Lower body half of a 140 g folding quadcopter; the tail stands on it. Datum: floor, centreline; x left, y aft, z up.

- Upper half: seam z 40.7 to y -20, 27 amidships, 16.7 from y 6.4; its 3.7 mm bosses end at (±15, -59, 39), (±15, 36.8, 17.6).
- Rear arms: 7.45 mm bores at (±20, 24.2), z 9.4 to 16.5, swinging 115° forward from 30.5° aft of square. Retainers at z 16.6, screwed 1 mm inboard, and 9 inboard, ±5.2 in y.
- Front arms: pivots (±18.3, -37), roots from z 33.4, swinging 111° aft from 22.7° ahead of square. This piece stops all arms.
- Flight board: 28 x 59 x 1 mm, y -44 to 15, underside z 10.5; its screws (±9.4, -20 and 0) also hold the battery bay, 1.1 mm thick there.
- Camera bracket: y -50.9, screws (±12, z 13.2); leads pass above its bar at (0, z 20.7).
- Downward camera: 8 mm square, (0, -31). Button: 6 mm, (0, -4).
- Light board: 26 x 9 mm, upright, y -75, from z 37. Light bar: fills the nose opening, from z 38.5, out to x ±22.6 at the seam. Hot video module: 16 x 22 mm, y 29, underside z 10.1.

Each rear arm lifts 0.6 N at 85 mm. 1 m drops, 0 to 40 °C. 100,000 yearly.

Nearly everything mounts on this piece, so one ABS injection moulding with 1.1 mm walls carries all the seats.

Each rear arm turns on a 7.2 mm spigot, 2 mm high, on a 9.6 mm collar. A 3.4 mm post runs on through the knuckle and takes the retainer's middle screw; the motor's wires pass beside it. Webs join the two outer retainer bosses.

The arms swing in notches whose ends are the stops. The notches run up to the seam and their walls lean by 3°, so the mould forms them without slides. Only the front wall needs one, for the two bracket screws and the 8 x 3.6 mm lead window.

At the seam, the upper half's bosses drop 0.8 mm into sockets, which locate the halves before the screws do. Two hollow feet reach the floor beside the rear hinges and keep the belly 4 mm clear. Slots under the video module let cooling air in, and slots in the tail let it out.

CAD program (CadQuery, mm):

```python
"""Bottom shell."""

import math
import cadquery as cq

WALL, THIN, RIB = 1.1, 1.0, 1.1
DRAFT, SHUT_OFF = 1, 3  # degrees: on walls, and where the halves of a mould close on each other
FIT = 0.1  # play between mouldings that are put together
REGISTER = 0.8  # depth to which a boss enters its mate, and so locates two halves
LARGE = dict(length=6, pilot=1.35, clear=2.0, well=3.7, boss=3.7)
SEAM_NOSE, SEAM_WAIST, SEAM_TAIL = 40.7, 27, 16.7
SEAM = [(-100, SEAM_NOSE), (-20, SEAM_NOSE), (-18, SEAM_WAIST), (5.4, SEAM_WAIST), (6.4, SEAM_TAIL), (60, SEAM_TAIL)]  # y, z
NOSE_Y, TAIL_Y, WAIST_X = -82.4, 43, 18.2
HOOD_PLAN = [(13.8, NOSE_Y), (24.8, -70.8), (24.9, -30), (17.6, -21.4), (16.5, -12)]
BLOCK_PLAN = [(15, 10.2), (25.9, 20.4), (26, 35), (15.5, TAIL_Y)]
CHIN_Z, CHIN_DRAFT, CHIN_RELIEF = 33.6, 5, (13, -72, 0.9)  # the relief clears the camera: half width, rear end, depth
SHOULDER = [(16, 20), (26, 33), (26, 45)]  # x, z
BELLY_Z, BELLY_Y, DECK_Z = 4, -50.5, 7
BELLY_FRONT = [(14.2, BELLY_Z), (15.2, BELLY_Z + 1), (15.6, 14), (17.4, SEAM_WAIST), (17.8, 45)]  # x, z
BELLY_SIDE = [(BELLY_Y + 0.4, BELLY_Z), (2.5, BELLY_Z), (4.5, DECK_Z), (22, DECK_Z), (22, 45), (BELLY_Y - 0.3, 45)]  # y, z
FOOT_AT, FOOT_D = (15.3, 22), 5.6
SHELL_SCREWS = [(15, -59, 39), (15, 36.8, 17.6)]  # x, y and the level at which the bosses meet
LIGHT_WINDOW = [(13.7, 38.5), (21.7, 38.9), (22.4, 39.5), (22.6, SEAM_NOSE), (22.4, 41.9), (21.6, 42.6), (13.7, 46.5)]  # x, z
CHIN_RIB_X = 13.6  # a rib down each corner of the chin
LIGHT_RIB_X, LIGHT_BOARD_Y, LIGHT_BOARD_Z, LIGHT_BOARD = 11.5, -75, 41.5, (26, 9, 0.8)
LIGHT_PLAY, LIGHT_PRONG = 0.25, 1.8  # the light board's play at its ends and its top, and the rib beside its slot
BUTTON_AT = (0, -4)
BUTTON_D = 6
FLOW_AT, FLOW_WINDOW = (0, -31), 5  # downward camera
BELLY_VENTS, BELLY_VENT_W, BELLY_VENT_PITCH, BELLY_VENT_ROW = 5, 1.3, 3, (-17, 9)  # the row: its y and length
DECK_VENT_ROWS, TAIL_VENTS, TAIL_VENT_H = [(25, 5.4), (33, 5.4)], (4.5, 7.5, 10.5), 4.5  # air comes in under the video module and leaves at the tail
ARM_HALF = 5.3
ROOT_TOP = 7.1
ROOT_END = 10
SPIGOT_D = 7.2
SPIGOT_BORE = 5.4
SPIGOT_H = 2
COLLAR_D = 9.6
POST_AT = (-1, 0)
POST_D = 3.4
EYE_EDGE = 0.2  # where the wires' blind pocket beside the post begins, outboard of the pivot
FRONT = dict(hinge=(18.3, -37, 33.4), heading=-22.7, offset=4.5, fold=111, hand=1)
REAR = dict(hinge=(20, 24.2, 9.4), heading=30.5, offset=5.7, fold=115, hand=-1)
END_PLAY = 0.1  # the post is so much longer than the knuckle, which the retainer's finger holds against the shell's collar
RETAINER_T = 2.2
RETAINER_EARS = [(-9, 5.2), (-9, -5.2)]
TILT_AT = (0, -69.5, 17.7)
YOKE_BACK = 18.6
YOKE_BAR = 1.6
YOKE_SCREWS = [(12, -4.5), (-12, -4.5)]
MODULE = (8, 8, 2.6)
BOARD = (28, 59, 1.0)
BOARD_Z = 10.5
BOARD_SCREWS = [(x, y) for y in (-20, 0) for x in (9.4, -9.4)]
BOARD_RESTS = [(x, y) for y in (-42.5, 14.5) for x in (12, -12)]
VIDEO = (16, 22, 1)
VIDEO_Y = 29
VIDEO_Z = 10.1


def both(half):
    """A whole outline from its +x half."""
    return [*half, *((-u, v) for u, v in reversed(half) if u)]


def sides(points):
    """The points and their mirror images."""
    return [(s * p[0], *p[1:]) for p in points for s in (1, -1)]


def turned(points, angle, to=(0, 0)):
    c, s = math.cos(math.radians(angle)), math.sin(math.radians(angle))
    return [(to[0] + u * c - v * s, to[1] + u * s + v * c) for u, v in points]


def span(u0, u1, v0, v1):
    return [(u0, v0), (u1, v0), (u1, v1), (u0, v1)]


def around(at, size):
    return span(at[0] - size[0] / 2, at[0] + size[0] / 2, at[1] - size[1] / 2, at[1] + size[1] / 2)


def row(count, pitch):
    return [(k - (count - 1) / 2) * pitch for k in range(count)]


def inset(points, by):
    """The outline moved inward, with mitred corners."""
    points = [cq.Vector(*p) for p in points]
    way = math.copysign(1, sum(a.cross(b).z for a, b in zip(points, points[1:] + points[:1])))
    normals = [cq.Vector(0, 0, way).cross(b - a).normalized() for a, b in zip(points, points[1:] + points[:1])]
    return [(p + (m + n) * (by / (1 + m.dot(n)))).toTuple()[:2] for p, m, n in zip(points, normals[-1:] + normals, normals)]


def outline(points, level=0, r=0):
    wire = cq.Wire.makePolygon([cq.Vector(u, v, level) for u, v in points], close=True)
    if not r:
        return wire
    face = cq.Face.makeFromWires(wire)
    return face.fillet2D(r, face.Vertices()).outerWire()


def tapered(points, start, end, draft=DRAFT, r=0, on="XY"):
    """The outline at level start, drawn to level end; it shrinks on the way by the draft."""
    lean = abs(end - start) * math.tan(math.radians(draft))
    solid = cq.Solid.makeLoft([outline(points, start, r), outline(inset(points, lean), end, r)], True)
    return solid.moved(cq.Location(cq.Plane.named(on)))


def peg(at, start, end, d, draft=DRAFT, on="XY"):
    """A round boss or core pin, d across at level start; it shrinks on the way to level end by the draft."""
    length = abs(end - start)
    base = cq.Vector(at[0], at[1], min(start, end))
    if draft:
        radii = [d / 2, d / 2 - length * math.tan(math.radians(draft))]
        if end < start:
            radii.reverse()
        solid = cq.Solid.makeCone(radii[0], radii[1], length, base)
    else:
        solid = cq.Solid.makeCylinder(d / 2, length, base)
    return solid.moved(cq.Location(cq.Plane.named(on)))


def along_x(profile):
    return cq.Workplane("YZ").workplane(offset=-120).polyline(profile).close().extrude(240)


def along_y(profile):
    return cq.Workplane("XZ").workplane(offset=-120).polyline(profile).close().extrude(240)


def pair(solid):
    return [solid, solid.mirror("YZ")]


def group(solids):
    """The solids on one workplane, to be added or cut together."""
    return cq.Workplane().newObject(list(solids))


def pilot(at, face, screw, seat=THIN, on="XY"):
    """The cored hole for a tapping screw that enters at level face, through a seat of that thickness."""
    return peg(at, face + 0.01, face - (screw["length"] - seat + 0.6), screw["pilot"], 0.5, on)


def well(at, seat, mouth, screw):
    """Counterbore and clearance hole for a screw whose head bears at level seat."""
    return peg(at, seat, mouth, screw["well"], -DRAFT).fuse(peg(at, seat - 0.1, seat + WALL + 0.2, screw["clear"], 0))


def on_arm(arm, points, fold=0):
    """Where points of the left arm lie in plan, with the arm folded so far."""
    return turned([(s, t * arm["hand"]) for s, t in points], arm["heading"] + arm["hand"] * fold, arm["hinge"])


def ears(arm):
    return sides([(arm["hinge"][0] + u, arm["hinge"][1] + v) for u, v in RETAINER_EARS])


def lower_body(wall=0.0):
    """Chin, belly and rear deck as one solid; with a wall, the room inside."""
    half, end, depth = CHIN_RELIEF
    chin = (
        cq.Workplane(obj=tapered(inset(both(HOOD_PLAN), wall - 2 * math.tan(math.radians(CHIN_DRAFT))), SEAM_NOSE + 2, 19, CHIN_DRAFT, 1.6 - wall))
        .intersect(along_x(inset([(-100, CHIN_Z), (BELLY_Y - 2, CHIN_Z), (BELLY_Y + 1, 17), (0, 17), (0, 50), (-100, 50)], wall)))
        .intersect(along_y(inset(both(SHOULDER), wall)))
        .cut(tapered(inset(span(-half, half, -100, end), -wall), CHIN_Z + depth + wall, CHIN_Z - 1, -10))
    )
    belly = along_y(inset(both(BELLY_FRONT), wall)).intersect(along_x(inset(BELLY_SIDE, wall)))
    block = cq.Workplane(obj=tapered(inset(both(BLOCK_PLAN), wall - 0.03), SEAM_TAIL + 2, DECK_Z + wall, DRAFT, 1.6 - wall))
    return block.union(belly.add(chin))


def under_seam():
    return along_x([*SEAM, (SEAM[-1][0], -30), (SEAM[0][0], -30)])


def light_window(play=0.0):
    return tapered(inset(both(LIGHT_WINDOW), -play), -NOSE_Y - 14, -NOSE_Y + 1, DRAFT, on="XZ")


def root_plan(arm):
    """The crank of an arm's root: its outer side, then the side toward which it folds."""
    return [(-2.4, -4.4), (ROOT_END, -arm["offset"] - ARM_HALF)], [(ROOT_END, -arm["offset"] + ARM_HALF), (3.6, 3.4)]


def arm_notches(arm):
    """The notches in the lower shell in which an arm swings. Their ends are its stops."""
    outer, inner = root_plan(arm)
    far = 2 * ROOT_END
    plan = [*on_arm(arm, [*outer, (far, outer[1][1])]), *on_arm(arm, [(2 * far, 0)], arm["fold"] / 2), *on_arm(arm, [(far, inner[0][1]), *inner], arm["fold"])]
    low = arm["hinge"][2] - 0.2
    return pair(tapered(plan, low, low + ROOT_TOP + 1, -SHUT_OFF))


def wire_eye(start, end, draft):
    """The half-round way for a motor's wires, outboard of the post."""
    return peg((0, 0), start, end, SPIGOT_BORE, draft).intersect(tapered(span(EYE_EDGE, SPIGOT_D, -SPIGOT_D, SPIGOT_D), start, end, draft))


def spigot(arm, face, back, cored):
    """The collar on which a knuckle bears, the spigot on which it turns, and the post through it on which the retainer is screwed; left and right."""
    tip = face + ROOT_TOP + END_PLAY
    post = (
        cq.Workplane(obj=peg((0, 0), face, back, COLLAR_D, -DRAFT))
        .union(peg((0, 0), face, face + SPIGOT_H, SPIGOT_D, 0))
        .edges(">Z").chamfer(0.3)
        .cut(wire_eye(face + SPIGOT_H, back, DRAFT))
        .union(peg(POST_AT, tip, back, POST_D, -0.5))
        .faces(">Z").edges().chamfer(0.3)
        .cut(peg(POST_AT, tip + 0.01, cored, LARGE["pilot"], 0.5))  # the pilot hole runs on, and cores out the collar
    )
    return pair(post.translate((*arm["hinge"][:2], 0)).val())


def hinge_posts(arm, face, back):
    """The two bosses of each retainer, from their face back to the shell, with the webs that brace them."""
    x, y = arm["hinge"][:2]
    ear_x, ear_y = x + RETAINER_EARS[0][0], RETAINER_EARS[0][1]
    webs = [span(ear_x - 0.6, ear_x + 0.6, y - ear_y, y + ear_y), *(span(ear_x - 2.6, ear_x + 4.2, y + v - 0.6, y + v + 0.6) for v in (ear_y, -ear_y))]
    return [*(peg(p, face, back, LARGE["boss"], -0.5) for p in ears(arm)), *(web for plan in webs for web in pair(tapered(plan, face, back, -0.5)))]


def yoke_screws():
    return [(x, z + TILT_AT[2]) for x, z in YOKE_SCREWS]


def lower_openings():
    """What the cavity forms in the bottom shell: screw wells, the button's hole, the downward window and vents."""
    return [*(well(p, p[2] - WALL, low, LARGE) for half, low in zip(SHELL_SCREWS, (CHIN_Z - 1, DECK_Z - 1)) for p in sides([half])),
            peg(BUTTON_AT, BELLY_Z - 1, BELLY_Z + WALL + 0.01, BUTTON_D + 0.4, 0), peg(FLOW_AT, BELLY_Z + WALL + 0.01, BELLY_Z - 1, FLOW_WINDOW, -25),
            *(tapered(around((x, y), (BELLY_VENT_W, length)), level + WALL + 0.01, level - 1, -DRAFT, 0.6)
              for level, rows in ((BELLY_Z, [BELLY_VENT_ROW]), (DECK_Z, DECK_VENT_ROWS)) for y, length in rows for x in row(BELLY_VENTS, BELLY_VENT_PITCH))]


def tail_vents():
    return [tapered(around(p, (BELLY_VENT_W, 4)), SEAM_TAIL - TAIL_VENT_H, SEAM_TAIL + 1, -SHUT_OFF) for p in sides([(x, TAIL_Y) for x in TAIL_VENTS])]


def front_holes():
    """What the slide forms in the belly's front wall: holes for the bracket's screws and the camera's leads."""
    face = -TILT_AT[1] - YOKE_BACK
    return [*(pilot(p, face, LARGE, YOKE_BAR, "XZ") for p in yoke_screws()),
            tapered(around((0, TILT_AT[2] + 3), (8, 3.6)), face + 1, face - 2.2, DRAFT, 1.5, "XZ")]


floor, deck = BELLY_Z + WALL, DECK_Z + WALL
board_y = (LIGHT_BOARD_Y - LIGHT_BOARD[2] - FIT, LIGHT_BOARD_Y + FIT)
board_end = LIGHT_BOARD[0] / 2 + LIGHT_PLAY

# bosses and ribs
inside = (
    cq.Workplane()
    .union(group(peg(p, p[2] + REGISTER, low, LARGE["boss"] + 2 * WALL + 0.3, -DRAFT) for half, low in zip(SHELL_SCREWS, (CHIN_Z, DECK_Z)) for p in sides([half])))
    .cut(group(peg(p, p[2], p[2] + REGISTER + 0.1, LARGE["boss"] + 2 * FIT, -5) for p in sides(SHELL_SCREWS)))
    .union(group(hinge_posts(REAR, REAR["hinge"][2] + ROOT_TOP + END_PLAY, DECK_Z)))
    .union(group(spigot(REAR, REAR["hinge"][2], DECK_Z, deck + 0.5)))
    .union(group(peg(p, BOARD_Z, BELLY_Z, LARGE["boss"], -DRAFT) for p in BOARD_SCREWS))
    .union(group(tapered(around((x * 1.1, y), (5, RIB)), BOARD_Z, BELLY_Z, -0.5) for x, y in BOARD_RESTS))
    .union(group(tapered(span(x - 1.6, x + 1.6, BELLY_Y - 1, BELLY_Y + 5.4), z + 1.7, BELLY_Z, -0.5) for x, z in yoke_screws()))
    .union(group(tapered(around((0, VIDEO_Y + y), (VIDEO[0] - 4, RIB)), VIDEO_Z, DECK_Z, -0.5) for y in row(3, 8)))
    .union(tapered(around(FLOW_AT, [v + 2 * THIN + 0.3 for v in MODULE[:2]]), floor + 3.6, BELLY_Z, -DRAFT))
    .cut(group([
        tapered(around(FLOW_AT, [v + 0.2 for v in MODULE[:2]]), floor + 1.5, floor + 5, -DRAFT),
        tapered(around(FLOW_AT, [v - 0.6 for v in MODULE[:2]]), floor + 2, BELLY_Z - 1),
    ]))
    .union(group(pair(tapered(span(LIGHT_RIB_X - RIB / 2, LIGHT_RIB_X + RIB / 2, NOSE_Y + 2.6, board_y[1] + LIGHT_PRONG), SEAM_NOSE - 1, CHIN_Z, -0.5))))
    .cut(tapered(span(-20, 20, *board_y), LIGHT_BOARD_Z - LIGHT_BOARD[1] / 2, SEAM_NOSE, -DRAFT))
    .union(group(pair(tapered(span(board_end, board_end + RIB, board_y[0] - THIN, board_y[1] + THIN), SEAM_NOSE - 1, CHIN_Z, -0.5))))  # stops at the light board's ends
    .intersect(lower_body(WALL / 2))
)

shell = (
    lower_body()
    .union(group(peg(p, DECK_Z + 0.5, 0, FOOT_D, 4) for p in sides([FOOT_AT])))
    .union(group(pair(tapered(span(15, WAIST_X, SEAM[4][0], 13.2), SEAM_TAIL, SEAM_TAIL - THIN, 0))))  # closes the step in the seam
    .union(group(pair(tapered(span(CHIN_RIB_X - THIN / 2, CHIN_RIB_X + THIN / 2, NOSE_Y, NOSE_Y + 1.5), LIGHT_WINDOW[0][1] + 0.5, CHIN_Z, 0.5))))
    .cut(lower_body(WALL))
    .cut(group(pair(peg(FOOT_AT, deck + 0.01, WALL, FOOT_D - 2 * WALL, 4).cut(peg(REAR["hinge"], deck + 0.1, 0, COLLAR_D + 0.3, -DRAFT)))))
    .intersect(under_seam())
    .cut(group([*arm_notches(FRONT), *arm_notches(REAR), *tail_vents(), light_window(FIT)]))
    .union(inside)
    .union(group(peg(p, -TILT_AT[1] - YOKE_BACK, -BELLY_Y - 0.6, 3.2, 0, "XZ") for p in yoke_screws()))  # seats of the camera bracket
    .cut(group(lower_openings()))
    .cut(group(front_holes()))
    .cut(group(pilot(p, REAR["hinge"][2] + ROOT_TOP + END_PLAY, LARGE, RETAINER_T) for p in ears(REAR)))
    .cut(group(pilot(p, BOARD_Z, LARGE, BOARD[2] + WALL) for p in BOARD_SCREWS))
)

result = shell
```
